In a toy quadcopter a small video recorder lies face down over the main circuit board. This part carries it and guides the memory card in. Datum: main board's top face at the craft's centre, card entering from +x, mm.

- Main board: 0.8 thick, with 1.2 holes at x 6.5, y ±7.8.
- Recorder board: underside at z 3.2, 0.6 thick, with matching holes. It is pressed down from above at x -4 and 6.5, y ±7.8.
- Card socket under the recorder: 13 wide, 1.5 deep, from x -3.3 to its mouth at x 10.7.
- Card: 11 wide, from z 1.8 to 2.8 at its lip, pushed in with up to 10 N.
- Slot in the outer cover: 17.4 wide, top at z 3.2, at x 13.
- 200,000 a year.

The push on the card is the load that matters, so the spacer is pegged and doesn't rely on friction. Two dowels, 1.28 mm thick, press into the 1.2 mm holes of both boards. At 10 N they see 10 / (2 x 1.29) = 3.9 MPa in shear, an easy load for ABS. Bending of the two posts round them counts for more: each takes 5 N about 2.3 mm above its rail, and 5 x 2.3 / 0.53 = 22 MPa. That is about half of ABS's yield stress of some 40 MPa, so they hold.

Four posts, 3.2 mm high, stand exactly under the points where the recorder is pressed down, so its board isn't bent. Low rails join them on each side and leave the middle free for the socket.

At the mouth, a ramp rises from 0.3 to 1.8 mm, just under the card's lip. Two cheeks narrow from 13.2 to 11.4 mm. A card pushed in low or askew is thus led into the socket and can't slip beneath it. Everything draws straight up and down, so injection moulding needs no slides.

CAD program (OpenSCAD, mm):

```openscad
// Spacer. It stands on the flight board. Its dowels take the push on the card, and its sill and cheeks lead the card into the holder.

$fn = 96;
eps = 0.01;

DRAFT = 1;
SPACER_T = 3.2;
POST_D = 1.8;
POST_XS = [-4, 6.5];
POST_Y = 7.8;
RAIL_W = 1.2;
RAIL_H = 1.2;
DOWEL_D = 1.2;
DOWEL_GRIP = 0.08;
DOWEL_UP = 0.55;
DOWEL_DOWN = 1;
DOWEL_CHAMFER = 0.15;
POSTS = [for (x = POST_XS, side = [1, -1]) [x, side * POST_Y]];
DOWELS = [POSTS[2], POSTS[3]];
RECORDER_W = 19;
HOLDER_MOUTH = 10.7;
CARD_W = 11;
// ramp and cheeks that lead the card in
SILL_BACK = HOLDER_MOUTH + 0.1;
SILL_FRONT = 13.1;
SILL_TOE = 0.3;
SILL_H = 1.8;
CHEEK_H = 2.9;

mouth = CARD_W / 2 + 0.2;

// Extrudes a convex profile, with its sides drafted inwards.
module drafted(h) {
    hull() {
        linear_extrude(eps) children();
        translate([0, 0, h - eps])
            linear_extrude(eps)
                offset(delta = -(h - eps) * tan(DRAFT)) children();
    }
}

module sill() {
    run = SILL_FRONT - SILL_BACK - SILL_TOE;
    rise = SILL_H - SILL_TOE;
    difference() {
        drafted(SILL_H)
            translate([SILL_BACK, -POST_Y - RAIL_W / 2])
                square([SILL_FRONT - SILL_BACK, 2 * POST_Y + RAIL_W]);
        // the ramp, run on past both ends of its slope
        rotate([90, 0, 0])
            linear_extrude(2 * RECORDER_W, center = true)
                polygon([
                    [SILL_FRONT + eps * run, SILL_TOE - eps * rise],
                    [SILL_FRONT + eps * run, SILL_H + eps * rise],
                    [SILL_BACK + SILL_TOE - eps * run, SILL_H + eps * rise]
                ]);
    }
}

module cheek() {
    drafted(CHEEK_H)
        polygon([
            [SILL_BACK, mouth],
            [SILL_FRONT, POST_Y - RAIL_W],
            [SILL_FRONT, POST_Y + RAIL_W / 2],
            [SILL_BACK, mouth + 1.5 * RAIL_W]
        ]);
}

module dowel() {
    r = (DOWEL_D + DOWEL_GRIP) / 2;
    h = DOWEL_DOWN + SPACER_T + DOWEL_UP;
    c = DOWEL_CHAMFER;
    rotate_extrude()
        polygon([[0, 0], [r - c, 0], [r, c], [r, h - c], [r - c, h], [0, h]]);
}

module spacer() {
    for (side = [1, -1])
        drafted(RAIL_H)
            translate([POST_XS[0], side * POST_Y - RAIL_W / 2])
                square([SILL_BACK + RAIL_W - POST_XS[0], RAIL_W]);
    for (p = POSTS)
        translate(p)
            cylinder(h = SPACER_T, r1 = POST_D / 2, r2 = POST_D / 2 - SPACER_T * tan(DRAFT));
    for (p = DOWELS)
        translate([p[0], p[1], -DOWEL_DOWN]) dowel();
    sill();
    cheek();
    mirror([0, 1, 0]) cheek();
}

union() spacer();
```
